It carries the right armrest of a wheelchair whose back frame is raised by an actuator. Datum: the hip axis and this part's inner face; x forward, z up, y outward.

- Hip shaft: an 18 mm square, pressed in. Free room on the shaft: y 0 to 13 mm.
- Actuator head, on the same axis from y 14 to 46 mm, sweeps a radius of 26.2 mm. Its 32 mm rod points forward, from 34 to 78 degrees below level. Lowered, with the rod at 34 degrees, the collar round it, 45 mm high and from y 5 to 55 mm, comes within 64 mm of the axis.
- Armrest bar: 20 mm thick, 24 mm high, centred at y 30 mm, hinged at x 36, z 20 mm. With bush flanges it is 22 mm wide; a wave washer, 5 mm free, goes outside.
- Hinge pin: 12 mm, M10 at its inner end, 18 mm head.
- Stops the bar level. Raised 93 degrees, the armrest's base lands on this part at z 39 mm.
- Load: 760 N at x 440 mm, 15 degrees outward.
- 300 a year.

Down at the armrest's front, 734 N x 440 mm makes 323 N m about the hip. The square hole takes it over a plate only 12.8 mm thick, with about 250 MPa at its corners, so the part is milled from 7075 and the square is broached. The load's outward part, 197 N x 440 mm = 87 N m, also tilts the plate on the square. That adds up to 6 x 87,000 / (18 x 12.8²) = 177 MPa at the hole's ends, about 430 MPa in all. The part is 54 mm deep, and 7075 plate of that thickness yields at about 440 MPa, so the hole holds, but with only about 2% to spare.

The bar is held in a fork, so that its pin is supported at both ends. The slot is 27.2 mm wide, for bar, flanges and free washer. Its floor, at z 8 mm, is the level stop and reaches 34 mm ahead of the pin. The load there is 734 x 404 / 34 = 8.7 kN, carried by 11 mm of metal below.

The fork stands right over the actuator's head. Its underside is therefore an arch of 27.5 mm radius, and its nose ends at z -3 mm, above the lowered rod. The inner cheek has the M10 thread and a 12 mm seat, the 8 mm outer cheek an 18 mm hole for the pin's head. The top is flat at 39 mm for the raised armrest. The plate also runs on below the hip.

CAD program (build123d, mm):

```python
"""Right armrest bracket. A plate with a forked nose, whose floor is the armrest's ledge; y = 0 on its inner face. Here x runs rearward from the hip axis, against the brief's x."""

import math
from build123d import *

def sin(angle):
    return math.sin(math.radians(angle))


def cos(angle):
    return math.cos(math.radians(angle))


def tan(angle):
    return math.tan(math.radians(angle))


def polar(p, radius, angle):
    return p[0] + radius * cos(angle), p[1] + radius * sin(angle)


def heading(p, q):
    return math.degrees(math.atan2(q[1] - p[1], q[0] - p[0]))


PIVOT_BUSH = (12, 14, 7, 20, 1)  # ISO 3547 flanged bushes: bore, outside, length, flange, wall
RAM_BUSH = (16, 18, 12, 24, 1)
HIP_BUSH = (25, 28, 16.5, 35, 1.5)
WAVE_FREE = 5
PLAY = 0.2  # end play of a pivot
LEAD_IN = 0.5
ARMREST_AT = (-36, 20)
BUSH_FLANGE = PIVOT_BUSH[4]
HUB_OUT_Y = 285.6
HIP_SQUARE = 18
BRACKET_Y = HUB_OUT_Y + HIP_BUSH[4] + 2 * PLAY  # its inner face, from the wheelchair's middle plane, as are HUB_OUT_Y and RAM_Y
BRACKET_TOP, NOSE_FRONT, NOSE_UNDER, NOSE_ROOM, FORK_END = 39, -70, -3, 27.5, -20  # from the hip; the nose arches over the actuator's head
REST_T, CHEEK_T, REST_PIN_HEAD, REST_PIN_SEAT = 20, 8, 18, 5
REST_H = 24
RAM_Y = 317.5
ROD = 32
BRACKET_T = RAM_Y - ROD / 2 - RAM_BUSH[4] - PLAY - BRACKET_Y
FORK_YS = [RAM_Y - BRACKET_Y + y for y in (-REST_T / 2 - BUSH_FLANGE, REST_T / 2 + BUSH_FLANGE + WAVE_FREE + PLAY)]  # from the bracket's inner face


def outline(corners):
    """A face through corners (x, y). A third value rounds that corner or, if negative, chamfers it."""
    cuts = []
    for k, corner in enumerate(corners):
        p, size = Vector(*corner[:2]), corner[2] if len(corner) > 2 else 0
        a, b = ((Vector(*q[:2]) - p).normalized() for q in (corners[k - 1], corners[(k + 1) % len(corners)]))
        half = a.get_angle(b) / 2
        back = size / tan(half) if size > 0 else -size
        crown = p + (a + b).normalized() * size * (1 / sin(half) - 1) if size > 0 else None
        cuts.append((p + a * back, crown, p + b * back))
    return joined(cuts)


def belt(wheels):
    """A face drawn anticlockwise round circles (x, y, r), as a belt would lie. A negative r is a hollow curve."""
    normals = [heading(p, q) - math.degrees(math.acos((p[2] - q[2]) / math.dist(p[:2], q[:2]))) for p, q in zip(wheels, [*wheels[1:], wheels[0]])]
    cuts = []
    for k, wheel in enumerate(wheels):
        r, first, last = wheel[2], normals[k - 1], normals[k]
        wrap = (last - first) % 360 if r > 0 else -((first - last) % 360)
        start, crown, end = (Vector(*polar(wheel, r, a)) for a in (first, first + wrap / 2, last))
        cuts.append((start, crown if r else None, end))
    return joined(cuts)


def joined(cuts):
    """A face from corners (start, crown or None, end) with straight lines between them."""
    if sum(p[2].cross(q[0]).Z + p[0].cross(p[2]).Z for p, q in zip(cuts, [*cuts[1:], cuts[0]])) < 0:
        cuts = [cut[::-1] for cut in cuts[::-1]]
    edges = []
    for (start, crown, end), following in zip(cuts, [*cuts[1:], cuts[0]]):
        if (end - start).length > 1e-6:
            edges.append(Edge.make_line(start, end) if crown is None else Edge.make_three_point_arc(start, crown, end))
        if (following[0] - end).length > 1e-6:
            edges.append(Edge.make_line(end, following[0]))
    return Face(Wire(edges))


def window(x0, x1, y0, y1, radius):
    return outline([(x0, y0, radius), (x1, y0, radius), (x1, y1, radius), (x0, y1, radius)])


def turned(profile):
    """A body of revolution about Z, from corners (r, z) as for outline."""
    with BuildPart() as part:
        with BuildSketch(Plane.XZ):
            add(outline(profile))
        revolve(axis=Axis.Z)
    return part.part


def seat(d, depth):
    """A reamed hole right through, with a lead-in at each end."""
    r = d / 2
    return turned([(0, 0), (r + LEAD_IN, 0), (r, -LEAD_IN), (r, LEAD_IN - depth), (r + LEAD_IN, -depth), (0, -depth)])


def stepped(wide, wide_depth, d, depth):
    return turned([(0, 0), (wide / 2, 0), (wide / 2, -wide_depth), (d / 2, -wide_depth), (d / 2, -depth), (0, -depth)])


def squared(side, depth):
    """A broached square right through, with a lead-in at each end."""
    with BuildPart() as hole:
        add(seat(side, depth))
        with BuildSketch():
            Rectangle(side, side)
        extrude(amount=-depth)
    return hole.part


def drill(tool, way, *points):
    """Cuts the hole at each point of the part that is being built; way points out of the face."""
    with Locations(*[Plane(p, z_dir=way) for p in points]):
        add(tool, mode=Mode.SUBTRACT)


Y = Vector(0, 1, 0)

(x, z), (inner, outer) = ARMREST_AT, FORK_YS
brow = [(x - 4, BRACKET_TOP - 12, 12), (NOSE_FRONT + 4, z, 4), (NOSE_FRONT + 4, NOSE_UNDER + 4, 4)]
with BuildPart() as bracket:
    with BuildSketch(Plane.XZ):
        add(belt([(17, -62, 4), (7, BRACKET_TOP - 14, 14), *brow, (-44, NOSE_UNDER - 10, -10), (-31, -62, 4)]))
    extrude(amount=-BRACKET_T)
    with BuildSketch(Plane.XZ):
        add(belt([(-6, BRACKET_TOP - 3, 3), *brow, (-39, NOSE_UNDER + 3, 3), (0, 0, -NOSE_ROOM), (-6, NOSE_ROOM + 3, 3)]))
    extrude(amount=-outer - CHEEK_T)
    with BuildSketch(Plane.XY.offset(z - REST_H / 2)):
        add(window(NOSE_FRONT - 10, FORK_END, inner, outer, 5.5))
    extrude(amount=BRACKET_TOP, mode=Mode.SUBTRACT)
    drill(squared(HIP_SQUARE, BRACKET_T), -Y, (0, 0, 0))
    drill(stepped(PIVOT_BUSH[0], REST_PIN_SEAT, 10, inner), Y, (x, inner, z))
    r = REST_PIN_HEAD / 2
    drill(turned([(0, 0), (r + LEAD_IN, 0), (r, -LEAD_IN), (r, -CHEEK_T), (0, -CHEEK_T)]), Y, (x, outer + CHEEK_T, z))

result = bracket.part
```
